At the beam end of an effusion cell, a ring closes the gap between the two tubes of a water jacket. It also offers a mounting for an aperture plate. Distances run back from its front face.

- Outer tube: 62 mm outside, its end at 2 mm, bored 60.6 mm for 6.5 mm.
- Inner tube: 51.6 mm outside over its last 8 mm, its end at about 0.6 mm. The two tubes' lengths don't match exactly.
- Both tubes are already welded at the rear when the ring goes on. Its seams must be reached from outside and from the front.
- A dip tube draws water from 9.5 mm; the ring must stay in front of that.
- Aperture plate: two vented M2.5 studs, 28 mm from the axis and opposite each other, sunk 3.5 mm.
- Water at 6 bar behind, 1e-10 mbar in front; bakeout at 250 °C.
- Outside surfaces should stay below 60 °C.
- Yearly need: 40.

Two tubes fixed at the far end never finish exactly level, so the ring butts on one and slides over the other. A 2 mm flange, 62 mm across, lands on the outer tube, and a 60.5 mm spigot centres it. The 51.7 mm bore passes over the inner tube, whose end lies at the foot of a 0.6 mm chamfer. That makes a groove for the front weld.

It is turned from 316L like the tubes it is welded to. Water pushes it forward with 793 mm² × 0.6 MPa = 476 N, shared by two full seams.

The spigot is 6 mm long to give the studs depth. Their holes are threaded for 4.5 mm and drilled to 6 mm of the ring's 8 mm, so 2 mm of steel is left behind them, and 0.9 mm beside them. They are blind, which is why the studs have to be vented.

This solid depth is cooled only from behind and at its edges, so its temperature in service has to be measured.

The part in OpenSCAD (millimetres):

```openscad
// Mouth ring. It butts on the outer tube and slides over the inner one, so the tubes' lengths need not match.

$fn = 192;
eps = 0.01;

TAP_DRILL = 2.05;  // for M2.5
SHROUD_D = 62;
SHROUD_BORE = 50;
JACKET_WALL = 1;  // the water presses the inner tube from outside
INNER_D = SHROUD_BORE + 2 * JACKET_WALL;
JACKET_D = SHROUD_D - 2 * JACKET_WALL;
JACKET_R = (INNER_D + JACKET_D) / 4;
OUTER_FIT = 60.6;
NOSE_D = 51.6;
SPIGOT_PLAY = 0.1;
EDGE_R = 1.5;
MOUTH_T = 2;
MOUTH_CHAMFER = 0.6;
MOUTH_SPIGOT = 6;
STUD = 2.5;
STUD_ANGLES = [27, 207];
STUD_THREAD_DEPTH = 4.5;
STUD_DRILL_DEPTH = 6;

module ring_profile() {
    bore_r = (NOSE_D + SPIGOT_PLAY) / 2;
    spigot_r = (OUTER_FIT - SPIGOT_PLAY) / 2;
    polygon(concat(
        [
            [bore_r, -MOUTH_T - MOUTH_SPIGOT],
            [spigot_r, -MOUTH_T - MOUTH_SPIGOT],  // spigot
            [spigot_r, -MOUTH_T],
            [SHROUD_D / 2, -MOUTH_T]
        ],
        [for (a = [0 : 5 : 90])
            [SHROUD_D / 2 - EDGE_R + EDGE_R * cos(a), -EDGE_R + EDGE_R * sin(a)]],
        [
            [bore_r + MOUTH_CHAMFER, 0],
            [bore_r, -MOUTH_CHAMFER]
        ]
    ));
}

module hole(d, depth) {
    translate([0, 0, -depth])
        cylinder(d = d, h = depth + eps, $fn = 96);
}

difference() {
    rotate_extrude() ring_profile();
    for (a = STUD_ANGLES)
        rotate([0, 0, a]) translate([JACKET_R, 0, 0]) {
            hole(STUD, STUD_THREAD_DEPTH);
            hole(TAP_DRILL, STUD_DRILL_DEPTH);
        }
}
```
